Drives one edge of a robot's plastic track. Two sit back to back on each drive shaft, one per edge; the same piece must serve in both places.

Distances are from the track's middle plane:
- Links have 8 mm pitch, and 20 of them make one turn. Hinge knuckles are 3.2 mm thick round the pins.
- The links' plates end at 17.2 mm. Beyond that, to 22.5 mm, there are only knuckles to push on.
- Guide horns run at 10.5 to 12.3 mm and reach 7.1 mm inside the pin line.
- In turns the track shifts up to 1.6 mm sideways.
- The shaft end is 8 mm with two flats 6.5 apart. Its 10 mm shoulder lies at 8 mm on one side; an M4 screw with a 9 mm washer clamps at 8 mm on the other.
- Torque: 0.2 N m at most, possibly all on one edge.
- 12,000 a year, indoors.

Twenty links of 8 mm put the pins on a radius of 4 / sin 9° = 25.6 mm. At 12,000 a year this is an ABS moulding, and one shape for both edges needs one tool. With two flats and 20 teeth, half a turn is exactly ten teeth, so the teeth of both halves line up whichever way they go on.

The teeth stand from 17.8 to 20.2 mm, 0.6 mm outside the plates. Their inner faces are bevelled by 1 mm towards the tip, so they steer in a link that has shifted 1.6 mm. The root radius of 23.8 mm leaves 0.17 mm under the knuckles. At full torque a tooth takes 0.2 / 0.0256 = 7.8 N.

The ring's skirt starts at 13.5 mm, 1.2 mm clear of the horns. Ten 1.5 mm spokes slope down from it to the hub. The bore is 8 mm long, and the recess beyond it takes either the shaft's shoulder or the washer and screw. The bore has a short lead-in.

The part in CadQuery (millimetres):

```python
"""Sprocket half. Two lie back to back on the drive shaft's two flats, which keep their teeth in line."""

import math
import cadquery as cq

DRAFT = math.tan(math.radians(0.7))
TEETH = 20
ROOT_R, TIP_R, TOOTH_FOOT, TOOTH_NOSE_R = 23.8, 27, 4.2, 0.9
RING_Z, RING_T, RING_BORE_R = 17.8, 2.4, 17.9
TOOTH_RELIEF = 1  # the teeth's inner faces are bevelled to the tip, and steer in a link that a turn has pushed aside
RELIEF_END = (TIP_R + 1, RING_Z + TOOTH_RELIEF * (TIP_R + 1 - ROOT_R) / (TIP_R - ROOT_R))
BEAD_R, BEAD_W, BEAD_H, RIVET_RING, RIVET_R = 22.8, 1, 0.5, 20.4, 0.6
SKIRT_Z, SKIRT_T = 13.5, 1.6
SPOKES, SPOKE_T, SPOKE_TOP, SPOKE_FOOT = 10, 1.5, 19.4, 9
CAP_R, CAP_BORE_R, NAVE_R = 11, 5.5, 7.4
FLOOR_Z, FLOOR_T, NECK_R = 8, 2, 5.9
DRIVE_D, DRIVE_FLATS, DRIVE_PLAY, DRIVE_LEAD = 8, 6.5, 0.1, 0.3  # two flats: half a turn is ten teeth, so the halves' teeth are in line either way


def revolved(points):
    """A ring about the z axis with a section through (radius, z) points."""
    return cq.Workplane("XZ").polyline(points).close().revolve(360, (0, 0, 0), (0, 1, 0))


def drive_section(z, grow=0):
    r, flat = (DRIVE_D + grow) / 2, (DRIVE_FLATS + grow) / 2
    x = math.sqrt(r**2 - flat**2)
    return (
        cq.Workplane("XY", origin=(0, 0, z))
        .moveTo(-x, -flat)
        .lineTo(x, -flat)
        .threePointArc((r, 0), (x, flat))
        .lineTo(-x, flat)
        .threePointArc((-r, 0), (-x, -flat))
        .close()
        .val()
    )


def drive_hole(z, height, grow, taper):
    """The drive section, widening upwards by the taper angle on each side."""
    widening = 2 * height * math.tan(math.radians(taper))
    return cq.Solid.makeLoft([drive_section(z, grow), drive_section(z + height, grow + widening)])


top, under = RING_Z + RING_T, FLOOR_Z - FLOOR_T
lean = DRAFT * (RING_Z - SKIRT_Z)

foot = SPOKE_T / 2 - DRAFT * (RING_Z - SPOKE_FOOT)
spoke = (
    cq.Workplane("YZ", origin=(NAVE_R - 1, 0, 0))
    .polyline([
        (-foot, SPOKE_FOOT), (foot, SPOKE_FOOT), (SPOKE_T / 2, RING_Z), (SPOKE_T / 2 - 0.1, SPOKE_TOP),
        (0.1 - SPOKE_T / 2, SPOKE_TOP), (-SPOKE_T / 2, RING_Z),
    ])
    .close()
    .extrude(RING_BORE_R + 1.7 - NAVE_R)
)
# the spokes slope up to the skirt
spoke = spoke.cut(revolved([
    (NAVE_R, SPOKE_FOOT - 1), (TIP_R, SPOKE_FOOT - 1), (TIP_R, SKIRT_Z + 0.5),
    (RING_BORE_R - 0.5, SKIRT_Z + 0.5), (NAVE_R, SPOKE_FOOT + 0.2),
]))

# nave and toothed ring
nave = revolved([
    (0, 0), (NECK_R - DRAFT * under, 0), (NECK_R, under), (NAVE_R - DRAFT * (RING_Z - under), under), (NAVE_R, RING_Z), (CAP_R, RING_Z),
    (CAP_R - 0.1, top), (CAP_BORE_R, top), (CAP_BORE_R - DRAFT * (top - FLOOR_Z), FLOOR_Z), (0, FLOOR_Z),
])
ring = revolved([
    (RING_BORE_R + lean, SKIRT_Z), (RING_BORE_R + SKIRT_T - lean, SKIRT_Z), (RING_BORE_R + SKIRT_T, RING_Z), (ROOT_R, RING_Z), (ROOT_R, top),
    (BEAD_R, top), (BEAD_R - 0.1, top + BEAD_H), (BEAD_R - BEAD_W + 0.1, top + BEAD_H), (BEAD_R - BEAD_W, top),
    (RING_BORE_R + 0.1, top), (RING_BORE_R, RING_Z),
])
half = nave.union(ring)
for k in range(SPOKES):
    half = half.union(spoke.rotate((0, 0, 0), (0, 0, 1), 360 * k / SPOKES))

tooth_section = (
    cq.Sketch()
    .polygon([
        (ROOT_R - 0.5, -TOOTH_FOOT / 2), (TIP_R, -TOOTH_NOSE_R + 0.1), (TIP_R, TOOTH_NOSE_R - 0.1),
        (ROOT_R - 0.5, TOOTH_FOOT / 2), (ROOT_R - 0.5, -TOOTH_FOOT / 2),
    ])
    .vertices(">X")
    .fillet(0.8)
    .reset()
)
tooth = cq.Workplane("XY", origin=(0, 0, RING_Z)).placeSketch(tooth_section).extrude(RING_T)
for k in range(TEETH):
    half = half.union(tooth.rotate((0, 0, 0), (0, 0, 1), 360 * k / TEETH))

# side relief of the teeth
half = half.cut(revolved([(ROOT_R, RING_Z), (RELIEF_END[0], RING_Z), RELIEF_END]))

rivet = cq.Solid.makeCone(RIVET_R, RIVET_R - 0.15, BEAD_H)
half = half.union(
    cq.Workplane("XY", origin=(0, 0, top))
    .polarArray(RIVET_RING, 0, 360, TEETH)
    .eachpoint(lambda loc: rivet.moved(loc))
)

half = half.cut(cq.Workplane(obj=drive_hole(0, FLOOR_Z, DRIVE_PLAY, 0.5)))
half = half.cut(cq.Workplane(obj=drive_hole(FLOOR_Z - DRIVE_LEAD, DRIVE_LEAD, 2 * DRIVE_PLAY, 45)))  # lead-in

result = half
```
